On a spraying quadcopter, the wiring board lies under an eight-sided opening in the upper frame plate, 168 mm across its flats. This part closes the opening and carries four electronic boxes, 0.3 kg in all, each stuck down by a double-sided foam pad. From the opening's centre, x forward and y left, the boxes stand at (0, 0), 74 × 48 mm; (50, 74), 54 × 40; (−62, 74), 64 × 48; and (0, −82), 72 × 56. The plate has M3 threads at (±92, ±34) and (±60, ±104). Cables up to 4 mm thick, with their plugs, must come up beside the middle box. The place is covered but damp, and mechanics open it with hand tools. We need 300 a year.

The load is only 0.3 kg, so a flat sheet does. I laser cut it from 1.52 mm 6061, which needs no tool and weighs about 170 g.

The boxes reach further than the opening, so they set the outline: 200 × 224 mm with 30 mm corners. That puts 8 mm between each screw's centre and the edge, and laps the plate by 16 mm in front and behind and 28 mm at the sides.

Two 42 mm windows at x = ±62 let cables and plugs through. Their edges lie 4 mm clear of the middle box. Bare laser-cut edges could chafe the cables through in flight, so both edges of each window are rounded to at least 0.3 mm after cutting. I also ask the wiring's designer for spiral sleeving on each cable where it passes, 1 mm thick and 40 mm long. It makes a 4 mm cable 6 mm thick, for which the windows have room, and it winds on once the plug is through. Eight 3.4 mm holes match the plate's threads. The battery must come out of the aircraft first: its lugs lie under the rear window, where a dropped screw or tool could short them. With those screws out and the cables unplugged, lid and boxes lift off as one unit and the board below is free.

CAD program (build123d, mm):

```python
"""Hatch lid. Carries the avionics. Under it lie the board, the arms' plugs and the battery's lugs."""

from build123d import *

QUADRANTS = ((1, 1), (-1, 1), (-1, -1), (1, -1))
SIDES = (1, -1)
CLEAR = {3: 3.4, 4: 4.5, 5: 5.5, 6: 6.6}  # ISO 273, medium
HANGING = (Align.CENTER, Align.CENTER, Align.MAX)
HATCH_LID = (200, 224, 30)
HATCH_T = 1.52
HATCH_BOLTS = [(sx * x, sy * y) for sx, sy in QUADRANTS for x, y in ((92, 34), (60, 104))]
DECK_WINDOWS, WINDOW_D = [(s * 62, 0) for s in SIDES], 42
WINDOW_EDGE = 0.3  # the least radius on both edges of a window, so that they don't chafe the cables


def bore(d, depth, *places):
    """Holes that go down from each place; the floor is flat."""
    with Locations(*places):
        Cylinder(d / 2, depth, align=HANGING, mode=Mode.SUBTRACT)


with BuildPart() as lid:
    with BuildSketch():
        RectangleRounded(*HATCH_LID)
    extrude(amount=HATCH_T)
    bore(CLEAR[3], HATCH_T, *((x, y, HATCH_T) for x, y in HATCH_BOLTS))
    bore(WINDOW_D, HATCH_T, *((x, y, HATCH_T) for x, y in DECK_WINDOWS))
    fillet([e for e in lid.edges().filter_by(GeomType.CIRCLE) if abs(e.radius - WINDOW_D / 2) < 0.01], WINDOW_EDGE)

result = lid.part
```
